- Carries the fixed end of a cable chain, with two 6 mm leads and a 6 mm vacuum tube, above a moving carriage.
- Datum: front face of two posts, lengths from the first post's middle, heights from the plane on which the chain's end link seats from below.
- Posts: 28.6 mm wide, middles 196 mm apart. Each has two holes for M4 screws from behind, 15 mm apart and 16 mm below the seat.
- Chain end link: 38 mm wide, its middle 27 mm in front of the posts. Its two M3 threads are 117 mm along and 16 mm apart.
- Tube: ends in an M10 panel union at the first post's end, with its axis along the tray.
- An earth connection is required.
- A hand may push with 50 N.
- 100 a year; no forming tools.

The chain needs a flat seat, the posts an upright flange and the tube a cross wall. One folded sheet gives all three. It is laser-cut from 1.52 mm stainless 304 and folded three times on standard tools, so it needs no paint either.

The section is a channel open downward, 268 mm long and 57 mm wide. Its 26 mm back flange meets the posts, and the 17 mm front lip stiffens the free edge. The 54 mm between them takes the 38 mm chain.

The sheet is too thin for a useful M4 thread, so the back flange has four 5.4 mm holes for clinch nuts. A 4 mm hole beside them takes the earth stud.

At the first post's end a tab, 24 mm wide, folds down and holds the union in a 10.5 mm hole. It covers less than half of the tray's width, so the leads pass beside it. This tab is folded last.

CAD program (CadQuery, mm):

```python
"""Tray. A channel, open downward, with a tab for the air union. z = 0 is the underside of its web, y = 0 the posts' face, and x = 0 the channel's end, 55 mm before the first post's middle."""

import cadquery as cq

CLEARANCE = {3: 3.4, 4: 4.5, 5: 5.5, 6: 6.6, 8: 9}
SHEET = 1.52
POSTS_X = [341, 537]
TRAY_X = 286
TRAY_L = 268
TRAY_W = 57
TRAY_LIP = 17
TRAY_BACK = 26
TRAY_SCREW_DROP = 16
TRAY_SCREW_GAP = 15
EARTH_STUD = (24, -14)
TAB_W, TAB_H, UNION_DROP, UNION_Y = 24, 22, 12, -20
CHAIN_X = 489
CHAIN_Y = -27
CHAIN_SCREWS = [(-31, -8), (-31, 8)]
TAB_X = -2 * SHEET - 1
TRAY_SCREWS = [(x - TRAY_X + side * TRAY_SCREW_GAP / 2, -TRAY_SCREW_DROP) for x in POSTS_X for side in (-1, 1)]
ANCHOR_SCREWS = [(CHAIN_X - TRAY_X + x, CHAIN_Y + y) for x, y in CHAIN_SCREWS]

t = SHEET
channel = (
    cq.Workplane("YZ")
    .polyline([
        (0, t - TRAY_BACK),
        (0, t),
        (-TRAY_W, t),
        (-TRAY_W, t - TRAY_LIP),
        (t - TRAY_W, t - TRAY_LIP),
        (t - TRAY_W, 0),
        (-t, 0),
        (-t, t - TRAY_BACK),
    ])
    .close()
    .extrude(TRAY_L)
    .edges("|X and >>Z[-2]").fillet(t)
    .edges("|X and >Z").fillet(2 * t)
)
tab = (
    cq.Workplane("XZ", origin=(0, UNION_Y, 0))
    .polyline([
        (1, t),
        (TAB_X, t),
        (TAB_X, t - TAB_H),
        (TAB_X + t, t - TAB_H),
        (TAB_X + t, 0),
        (1, 0),
    ])
    .close()
    .extrude(TAB_W / 2, both=True)
    .edges(cq.selectors.NearestToPointSelector((TAB_X + t, UNION_Y, 0))).fillet(t)
    .edges(cq.selectors.NearestToPointSelector((TAB_X, UNION_Y, t))).fillet(2 * t)
)

union_hole = cq.Workplane("YZ", origin=(TAB_X, UNION_Y, -UNION_DROP)).circle(10.5 / 2).extrude(t)
nut_holes = cq.Workplane("XZ").pushPoints(TRAY_SCREWS).circle(5.4 / 2).extrude(t)  # M4 clinch nuts
earth_hole = cq.Workplane("XZ").pushPoints([EARTH_STUD]).circle(4 / 2).extrude(t)
anchor_holes = cq.Workplane("XY").pushPoints(ANCHOR_SCREWS).circle(CLEARANCE[3] / 2).extrude(t)

result = (
    channel.union(tab)
    .cut(union_hole)
    .cut(nut_holes)
    .cut(earth_hole)
    .cut(anchor_holes)
)
```
